Each rear caster of a small indoor robot hangs between an upright side frame and the base plate, and needs something to hang from. Measure from the swivel axis at the base plate's top face; x points outward.

- The caster's plate has four M5 holes at x ±30, y ±19, and its top lies at z 66. It is screwed on from below.
- Its wheels sweep a radius of 60.8 mm all round, with 20 mm of trail.
- The side frame's outer face is at x -63, with two M5 studs at y ±22, z 83.
- The base plate has M5 threads at x 79, y ±16, and an opening of 64 mm radius round the axis.
- A side cover stands at x 89.
- A post stands on the base plate at x 69 to 89, from 36 mm behind the axis, so the foot may reach no further than that.
- Worst wheel load: 335 N upward, in any direction of trail.
- 200 a year, for left and right.

The sweep decides the shape. A 3 mm leg going down along the side frame would leave 60 mm where the wheels need 60.8. So the inner leg turns up from the bridge to the studs, and only the outer leg goes down, at x 64, flush with the plate's opening. Its foot turns outward onto the plate.

That makes three bends in one 70 mm wide strip of 3 mm S235, cut by laser and powder coated. With the wheel trailing outward, the outer leg carries 335 x 81.5/127 = 215 N. At the caster's screws, 35.5 mm in, this bends the bridge with 7.6 N m. Beside the two nut holes 57 mm of width is left, so the stress is about 89 MPa, well below the steel's 235.

Four clinch nuts take the caster's screws from below. The holes are symmetrical fore and aft, so the same piece turned round fits the other side.

The part in CadQuery (millimetres):

```python
"""Caster adapter. Bridges a rear caster from the side frame to the base plate; turned round, it fits the other side"""

import cadquery as cq

BASE_Z, BASE_T = 23, 8
FRAME_T = 3
CASTER_H = 97
CASTER_SCREW = (30, 19)
CASTER_ROOM = 64
SEAT_T, SEAT_L, SEAT_SPAN, SEAT_REACH = 3, 70, CASTER_ROOM, 85
SEAT_SCREW = (79, 16)
ADAPTER_TOP, ADAPTER_STUD, ADAPTER_HOLE = 124, (22, 114), 6
TRACK = 414
SHAFT_SHOULDER = 44
ARM_W = 30
BATTERY, BATTERY_PLAY = (160, 190, 142), 2
CLEAR = {3: 3.4, 4: 4.5, 5: 5.5, 6: 6.6, 8: 9}
CLINCH_HOLE = {4: 5.4, 5: 6.4}
SIDES = (1, -1)
BASE_TOP = BASE_Z + BASE_T
ARM_X = TRACK / 2 - SHAFT_SHOULDER - ARM_W / 2
SEAT_TOP = CASTER_H + SEAT_T
FRAME_X = BATTERY[0] / 2 + BATTERY_PLAY

ADAPTER_SCREWS = [(SEAT_SCREW[0], t * SEAT_SCREW[1]) for t in SIDES]
ADAPTER_STUDS = [(t * ADAPTER_STUD[0], ADAPTER_STUD[1] - BASE_TOP) for t in SIDES]


def bends(*points):
    """Selects the edges along y that pass through the x, z points."""
    selector = cq.selectors.NearestToPointSelector((points[0][0], 0, points[0][1]))
    for x, z in points[1:]:
        selector = selector + cq.selectors.NearestToPointSelector((x, 0, z))
    return selector


# faces of the sheet: frame side, caster side and top of the seat
inner, leg, top = FRAME_X + FRAME_T - ARM_X, SEAT_SPAN, SEAT_TOP - BASE_TOP
height = ADAPTER_TOP - BASE_TOP

adapter = (
    cq.Workplane("XZ")
    .polyline([
        (inner, height),
        (inner, top - SEAT_T),
        (leg, top - SEAT_T),
        (leg, 0),
        (SEAT_REACH, 0),
        (SEAT_REACH, SEAT_T),
        (leg + SEAT_T, SEAT_T),
        (leg + SEAT_T, top),
        (inner + SEAT_T, top),
        (inner + SEAT_T, height),
    ])
    .close()
    .extrude(SEAT_L / 2, both=True)
)

# inside and outside of the bends
adapter = adapter.edges(bends((inner + SEAT_T, top), (leg, top - SEAT_T), (leg + SEAT_T, SEAT_T))).fillet(SEAT_T)
adapter = adapter.edges(bends((inner, top - SEAT_T), (leg + SEAT_T, top), (leg, 0))).fillet(2 * SEAT_T)

# screws to the base plate, caster screws and frame studs
above = cq.Workplane("XY", origin=(0, 0, SEAT_TOP))
adapter = (
    adapter
    .copyWorkplane(above)
    .pushPoints(ADAPTER_SCREWS)
    .hole(CLEAR[5])
    .copyWorkplane(above)
    .rarray(2 * CASTER_SCREW[0], 2 * CASTER_SCREW[1], 2, 2)
    .hole(CLINCH_HOLE[5])
    .copyWorkplane(cq.Workplane("YZ"))
    .pushPoints(ADAPTER_STUDS)
    .hole(ADAPTER_HOLE)
)

result = adapter
```
